Inside the right shoulder strap of a neck support, this part spreads the force of a 7 mm wide spring rod over the collarbone: up to 56 N, at a mean of no more than 25 kPa. Measured up the strap from its lower end and sideways from the rod's line, the rod bears from about 240 to 340 mm; the strap reaches 21 mm outward and 27 mm inward (26 mm at the upper end), with 6 mm of sewn binding on each edge, and a sleeve that ends at 276 mm is stitched through it 10.5 to 15 mm outward and 16.5 to 21 mm inward. The strap bends back 30 degrees on a 32 mm radius from 276 mm, runs straight from 293 to 299 mm and then curves on 75 mm, about lines 12.5 degrees off square; the part lies in damp cloth, 2 mm outside the surface those radii describe, and 1,500 are needed a year.

At 25 kPa, 56 N needs 2,240 mm². I want a thin plate that doesn't fold under a narrow rod, so I take 1 mm aluminium 5052-H32, laser-cut and then rolled to the strap's two curves. It needs no mould, which suits a handed piece.

The strap's middle lies 3 mm inward of the rod, and the plate is centred there. From 238 to 279 mm it is a tongue 26 mm wide, reaching 10 mm outward and 16 mm inward, so it passes between the sleeve's seams. Above the sleeve it widens to 32 mm and runs on to 340 mm. That leaves about 1 mm to the binding at the closest place, the inner edge at the upper end.

The area comes to about 2,990 mm², so the mean pressure is 19 kPa. All corners are rounded to 4 mm, and the plate is tumbled so that no burr works through the cloth.

The part in CadQuery (millimetres):

```python
"""Right wear patch, in place on the harness.

The origin lies midway between the two straps' lower ends, in the middle of the padding.
X runs up the flat harness, Y to the wearer's right and Z away from the chest.
"""

import math
import cadquery as cq

STRAP_END = (160, -14.5, 5)  # only the 160 counts here: from the harness's middle line to the rod's line at either strap's lower end
SPLAY = 12.5
WAIST_OUT, WAIST_IN = 21, 27  # the strap's reach outward and inward from the rod's line
JOG_AT, JOG_ANGLE, JOG_R, JOG_RUN = 160, 5, 100, 31  # above the anchor the strap comes nearer to the rod
BREAST_RUN, FOLD_GAP = 61, 6
SHOULDER_ARCS = [(30, 32), (67, 75), (84, 100)]  # angle and radius: collarbone, shoulder, shoulder blade
PADDING_T = 5
PATCH_START, PATCH_WAIST, PATCH_END = 238, 279, 340  # along a strap
PATCH_W, TONGUE_W, PATCH_T, PATCH_R = 32, 26, 1, 4


def sin(degrees):
    return math.sin(math.radians(degrees))


def cos(degrees):
    return math.cos(math.radians(degrees))


class Fold:
    """A rolled fold in cloth. A positive angle folds toward +Z of the flat."""

    def __init__(self, angle, radius):
        self.angle = angle
        self.radius = radius

    @property
    def run(self):
        return math.radians(abs(self.angle)) * self.radius


def length_of(path):
    return sum(step.run if isinstance(step, Fold) else step for step in path)


def at(path, u, h=0):
    """Where the point u of the flat lies in X and Z, h above the cloth's middle."""
    x = z = heading = 0
    for step in path:
        part = min(u, length_of([step]))
        if isinstance(step, Fold):
            radius = math.copysign(step.radius, step.angle)
            turned = heading + step.angle * part / step.run
            x += radius * (sin(turned) - sin(heading))
            z += radius * (cos(heading) - cos(turned))
            heading = turned
        else:
            x += part * cos(heading)
            z += part * sin(heading)
        u -= part
        if u <= 0:
            break
    return x - h * sin(heading), z + h * cos(heading)


def strip(path, width, low, high):
    """Cloth of one width along a path, between two heights."""
    cloth = cq.Workplane("XZ").moveTo(*at(path, 0, low))
    u = 0
    for step in path:
        run = length_of([step])
        if isinstance(step, Fold):
            cloth = cloth.threePointArc(at(path, u + run / 2, low), at(path, u + run, low))
        else:
            cloth = cloth.lineTo(*at(path, u + run, low))
        u += run
    cloth = cloth.lineTo(*at(path, u, high))
    for step in reversed(path):
        run = length_of([step])
        u = max(u - run, 0)
        if isinstance(step, Fold):
            cloth = cloth.threePointArc(at(path, u + run / 2, high), at(path, u, high))
        else:
            cloth = cloth.lineTo(*at(path, u, high))
    return cloth.close().extrude(width / 2, both=True)


def stations(edge, step=3):
    """Points along an edge of a flat outline."""
    count = max(8, round(edge.Length() / step))
    return [edge.positionAt(k / count) for k in range(count + 1)]


def panel(path, outline, low, high):
    """One layer of a sewn panel: cloth on the path, cut to the outline square to its face."""
    knife = []
    for edge in outline.Edges():
        rims = []
        for h in (low - 1, high + 1):
            rim = []
            for point in stations(edge):
                x, z = at(path, point.x, h)
                rim.append(cq.Vector(x, point.y, z))
            rims.append(cq.Edge.makeSpline(rim, parameters=[float(k) for k in range(len(rim))]))
        knife.append(cq.Face.makeRuledSurface(*rims))
    box = outline.BoundingBox()
    cloth = strip(path, 2 * max(box.ymax, -box.ymin) + 20, low, high)
    pieces = cloth.val().split(cq.Shell.makeShell(knife)).Solids()
    return cq.Workplane(obj=min(pieces, key=lambda piece: piece.BoundingBox().DiagonalLength))


SHOULDERS = [JOG_AT, Fold(JOG_ANGLE, JOG_R), JOG_RUN, Fold(-JOG_ANGLE, JOG_R), BREAST_RUN,
             *(step for angle, radius in SHOULDER_ARCS for step in (Fold(-angle, radius), FOLD_GAP)), 20]
PATCH_LAYER = (PADDING_T / 2 - PATCH_T, PADDING_T / 2)  # under the strap's outer cloth; it sinks into the padding


def on_strap(along, outward):
    """A point of the flat harness, measured along a strap from its end and outward from the rod's line."""
    return along * cos(SPLAY) + outward * sin(SPLAY), STRAP_END[0] - along * sin(SPLAY) + outward * cos(SPLAY)


def patch_corners():
    """A wear patch on the flat harness, anticlockwise. It lies midway between the strap's edges, and widens above the sleeve."""
    middle, flare = (WAIST_OUT - WAIST_IN) / 2, PATCH_W - TONGUE_W
    half = [(PATCH_START, TONGUE_W / 2), (PATCH_WAIST, TONGUE_W / 2), (PATCH_WAIST + flare, PATCH_W / 2), (PATCH_END, PATCH_W / 2)]
    corners = [*((along, -across) for along, across in half), *reversed(half)]
    return [on_strap(along, middle + across) for along, across in corners]


blank = cq.Wire.makePolygon([cq.Vector(x, y, 0) for x, y in patch_corners()], close=True)
blank = blank.fillet2D(PATCH_R, blank.Vertices())

result = panel(SHOULDERS, blank, *PATCH_LAYER)
```
